- Closes a robot's trunk round the neck and keeps children's fingers out of the moving head's throat.
- Datum: floor, neck axis; y forward.
- Shoulder beam: top at z = 921, M4 threads at x = ±70, y = 0. A 47 mm bearing lies flush in it, and its outer ring must be held down.
- A 38.5 mm spindle turns on the axis up to z = 992.
- Trunk opening: in a plane through z = 954 that falls 0.4 per mm forward; 212.8 mm wide, and along the plane 100.4 mm to the back and 88.4 mm to the front; corner radii 48.4 mm at the back and 72.4 mm at the front.
- Head: tilts 22° either way about z = 1048 and pans 65°. Its round throat, 57.5 mm in radius, lies 47.5 mm below the tilt axis and comes within 72 mm of the tilt centre.
- The tilt drive moves inside 67 mm of that centre. Its two lower screws lie 33 mm below the tilt axis and 17 mm either side of the neck axis. A 2.5 mm key reaches them level from the robot's right, 19° forward, with the neck panned 19° to the robot's left and the head's shells off, as they hang down across the key's way.
- 100 a year, black.

A ball about the tilt centre keeps its distance from the throat however the head moves. With 70.5 mm radius it leaves about 1.5 mm at the closest point, too little for a finger. Its 2.5 mm wall leaves 68 mm inside for the drive.

The throat sits 50° from straight down, so a 22° tilt carries it to 72°. The ball's rim, 16 mm below the tilt axis, lies at 77° and still covers it.

A 45 mm stalk carries the ball. Its 50 mm foot has a 41 mm bore, which clears the spindle and sits on the bearing's outer ring. Two 13 mm posts take the M4 screws. The 8 mm ways down to the screws' heads groove the ball's sides over its top 9 mm and thin its wall to nothing at the rim, where it carries no load.

The plate is dished 9 mm to give the nodding head more room. Two 4.8 mm holes through the ball admit the key.

Ball, stalk and sloping plate in one piece would need a complicated mould. At 100 a year I print it in resin and paint it.

The part in CadQuery (millimetres):

```python
"""Collar."""

import cadquery as cq

FAR = 700  # reach of cutting bodies
HEAD_POSE = {"pan": 19, "tilt": 0}
TWIST_AT = 119
ELBOW_AT = 175
TILT_Z = 1048
WALL, LIMB_WALL = 3, 2.5
NECKLINE = cq.Plane(origin=(0, 0, 954), xDir=(1, 0, 0), normal=(0, 0.4, 1))
COLLAR = ((106, -100, 48), (106, 88, 72))
COLLAR_RIM, COLLAR_SLOPE, COLLAR_DISH, COLLAR_NOTCH = 3, 12, 9, (76, 1)  # notch: width, depth
NECK_BALL_R, NECK_BALL_RIM = 70.5, -16  # the collar's ball keeps fingers out of the throat
KEY_PORT_D = 4.8  # the driver's way through the ball to the tilt servo's lower screws
FLANGE_OFFSET = 27  # output face from a limb's middle
BEAM_Z = (896, 921)
COLLAR_SCREW_X = 70
SPINDLE_D = 38.5
MEDIUM_REACH = ELBOW_AT - TWIST_AT  # from the face that its yoke stands on to its axis
MEDIUM_MOUNTS = ((-17, 33), (17, 33))
CLEAR = {2: 2.4, 3: 3.4, 4: 4.5, 5: 5.5, 6: 6.6}


def collar_outline(play=0):
    (x0, y0, r0), (x1, y1, r1) = COLLAR
    x0, x1, y0, y1 = x0 + play, x1 + play, y0 - play, y1 + play
    return (
        cq.Sketch()
        .polygon([(x0, y0), (x1, y1), (-x1, y1), (-x0, y0), (x0, y0)])
        .vertices("<Y")
        .fillet(r0 + play)
        .reset()
        .vertices(">Y")
        .fillet(r1 + play)
        .reset()
    )


def collar_dish(top):
    rim = collar_outline(-COLLAR_RIM)
    bottom = collar_outline(-COLLAR_RIM - COLLAR_SLOPE).moved(cq.Location((0, 0, -COLLAR_DISH)))
    return cq.Workplane(NECKLINE).workplane(offset=top).placeSketch(rim, bottom).loft(ruled=True)


posts, (width, depth) = [(-COLLAR_SCREW_X, 0), (COLLAR_SCREW_X, 0)], COLLAR_NOTCH

# spindle housing and screw posts, up to the neckline
pillars = (
    cq.Workplane("XY", origin=(0, 0, BEAM_Z[1]))
    .circle(50 / 2)
    .pushPoints(posts)
    .circle(13 / 2)
    .extrude(FAR / 2)
    .cut(cq.Workplane(NECKLINE).rect(2 * FAR, 2 * FAR).extrude(FAR))
)

notch = (
    cq.Workplane(NECKLINE)
    .workplane(offset=1 - depth)
    .box(width, FAR, FAR, centered=(True, False, False))
)

neck = (
    cq.Workplane("XY", origin=(0, 0, BEAM_Z[1]))
    .circle(45 / 2)
    .extrude(TILT_Z - MEDIUM_REACH - BEAM_Z[1])
)

ball = (
    cq.Workplane("XY", origin=(0, 0, TILT_Z))
    .sphere(NECK_BALL_R)
    .cut(cq.Workplane("XY", origin=(0, 0, TILT_Z + NECK_BALL_RIM)).rect(FAR, FAR).extrude(FAR))
)

# bore for the spindle and clearance holes for the collar's screws
bores = (
    cq.Workplane("XY", origin=(0, 0, BEAM_Z[0]))
    .circle((SPINDLE_D + 2.5) / 2)
    .pushPoints(posts)
    .circle(CLEAR[4] / 2)
    .extrude(FAR / 2)
)

# the way of the screw heads and their driver
wells = cq.Workplane("XY", origin=(0, 0, BEAM_Z[1] + 3)).pushPoints(posts).circle(4).extrude(197)

key_ports = (
    cq.Workplane("XZ", origin=(0, -FLANGE_OFFSET, TILT_Z))
    .pushPoints([(-x, -y) for x, y in MEDIUM_MOUNTS])
    .circle(KEY_PORT_D / 2)
    .extrude(-FAR / 2)
    .rotate((0, 0, 0), (0, 0, 1), HEAD_POSE["pan"] - 90)
)

collar = (
    cq.Workplane(NECKLINE)
    .workplane(offset=-WALL)
    .placeSketch(collar_outline())
    .extrude(WALL + 1)
    .faces(">(0, 0.4, 1)")
    .edges()
    .fillet(0.9)
    .union(collar_dish(-WALL))
    .union(pillars)
    .cut(collar_dish(1))
    .cut(notch)
    .union(neck)
    .union(ball)
    .cut(cq.Workplane("XY", origin=(0, 0, TILT_Z)).sphere(NECK_BALL_R - LIMB_WALL))
    .cut(bores)
    .cut(wells)
    .cut(key_ports)
)

result = collar
```
